- Carries one finger of a three-jaw gripper and slides 4 mm radially; 4,500 a year.
- Datum: underside of the jaw at its inner end; x outward, z up. Inner end stands 9.3 from the gripper's axis when open.
- Guide: slot 10.4 wide, ending about 32 from the axis. Three grooves a side, centred at z 2.5, 5.5 and 8.5, 2.03 deep, 1.98 wide at the slot wall, flanks 17°.
- Drive: a sloping T-shaped hook, 40° from the axis. Its outer face meets z 0 at x 10.33. Head 7.2 wide and 2.6 thick, neck 3.6 wide and 2.66 long, on an arm 7.2 wide. It pushes to open and pulls to close.
- Finger: face at z 12.4, two M3 screws at x 10.9 and 22.9, centring sleeves 5 mm.
- A fixed cover lies above z 10.4, out to 11.7 from the axis.
- Load: 168 N inward, 68 above the finger face. Greased, IP40 surroundings.

A 68 mm finger turns 168 N into 12.6 Nm at the ribs, so the jaw is 26 mm long and keeps about 22 mm guided when open. Pressure at the rib ends is then 13 MPa.

16MnCr5 is milled from flat bar, case-hardened, blackened and ground. In the guide only the rib flanks and tips bear; the body clears the slot by 0.3 mm a side.

The T-slot is 7.5 mm wide with lips 2.3 mm thick. That leaves walls of only 1.15 mm beside it, which a load test has to prove. It has 0.06 mm play on the bearing slopes, so opening and closing both follow the hook closely.

The inner 7.5 mm is stepped down to 9.9 mm and passes 0.5 mm under the cover. When closed, the raised pad stops 1.1 mm from the cover's edge.

The outer finger screw sees about 710 N, or 140 MPa in an M3. Its thread runs 5.5 mm below the sleeve seat.

The model, in CadQuery:

```python
"""Base jaw."""

from math import cos, radians, sin, tan
import cadquery as cq

EDGE = 0.2                        # broken edges
TAP_DRILL = {2: 1.6, 2.5: 2.05, 3: 2.5, 4: 3.3, 5: 4.2}
JAW_R, JAW_Z = 9.3, 17.6          # where the open jaw stands in the housing
JAW_L, JAW_W, JAW_H = 26, 9.8, 12.4
PAD_L, STEP_H = 18.5, 9.9
RIBS, RIB_Z, RIB_PITCH, RIB_H, RIB_ROOT, RIB_FLANK = 3, 2.5, 3, 2.3, 2.1, 17
RIB_LEAD = 0.6                    # chamfer at the ribs' inner ends
FINGER_X, FINGER_PITCH, FINGER_M, SLEEVE_D = 10.9, 12, 3, 5
SLEEVE_DEPTH, FINGER_THREAD, FINGER_DEPTH = 2.5, 8, 9.5
WEDGE_Z = 20.5
WEDGE_ANGLE, PUSH_R = 40, 17.2    # from the axis; PUSH_R is where the open hook's pushing slope stands at WEDGE_Z, a height in the housing like JAW_Z
ARM_W = 7.2
NECK_W = 3.6
HOOK_T, LIP_T = 2.6, 2.3          # square to the slope
HOOK_PLAY, HOOK_GAP, NECK_GAP = 0.06, 0.3, 0.6  # on the slopes that bear, round the hooks, and across the neck
JAW_PUSH_X = PUSH_R - JAW_R + (WEDGE_Z - JAW_Z) * tan(radians(WEDGE_ANGLE))
FINGER_HOLES = (FINGER_X, FINGER_X + FINGER_PITCH)


def slope(x):
    """The wedge's pushing plane, which meets z = 0 at x; its own x runs down and outward."""
    a = radians(WEDGE_ANGLE)
    return cq.Plane(origin=(x, 0, 0), xDir=(sin(a), 0, -cos(a)), normal=(cos(a), 0, sin(a)))


def rib_outline(half_width, height):
    """The three ribs of the right side, from below; half_width is where they start."""
    root = RIB_ROOT / 2
    tip = root - height * tan(radians(RIB_FLANK))
    points = []
    for k in range(RIBS):
        z = RIB_Z + k * RIB_PITCH
        points += [(half_width, z - root), (half_width + height, z - tip), (half_width + height, z + tip), (half_width, z + root)]
    return points


def mirrored(right):
    return right + [(-y, z) for y, z in reversed(right)]


JAW_SECTION = mirrored([(JAW_W / 2, 0), *rib_outline(JAW_W / 2, RIB_H), (JAW_W / 2, JAW_H)])

plan = (
    cq.Workplane()
    .box(JAW_L, JAW_W + 2 * RIB_H, JAW_H, centered=(False, True, False))
    .edges("|Z and <X").chamfer(RIB_LEAD)
    .edges("|Z and >X").chamfer(EDGE)
)
step = cq.Workplane(origin=(0, 0, STEP_H)).box(JAW_L - PAD_L, JAW_W, JAW_H - STEP_H, centered=(False, True, False))
jaw = (
    cq.Workplane("YZ")
    .polyline(JAW_SECTION).close()
    .extrude(JAW_L)
    .intersect(plan)
    .cut(step)
    .faces(">Z").edges().chamfer(EDGE)
)

# Sloping T-slot: its floor is pushed to open, its lips are pulled to close
wide, narrow, lips = ARM_W + HOOK_GAP, NECK_W + NECK_GAP, HOOK_T + HOOK_PLAY
for top, width, depth in ((0, wide, lips), (0, narrow, JAW_H), (lips + LIP_T, wide, JAW_H)):
    jaw = jaw.cut(cq.Workplane(slope(JAW_PUSH_X)).workplane(offset=-top).rect(2 * JAW_L, width).extrude(-depth))

fingers = [(x, 0) for x in FINGER_HOLES]
result = (
    jaw.copyWorkplane(cq.Workplane("XY", origin=(0, 0, JAW_H)))
    .pushPoints(fingers).hole(TAP_DRILL[FINGER_M], FINGER_DEPTH)
    .pushPoints(fingers).hole(FINGER_M, FINGER_THREAD)
    .pushPoints(fingers).cskHole(SLEEVE_D, SLEEVE_D + 2 * EDGE, 90, SLEEVE_DEPTH)
)
```
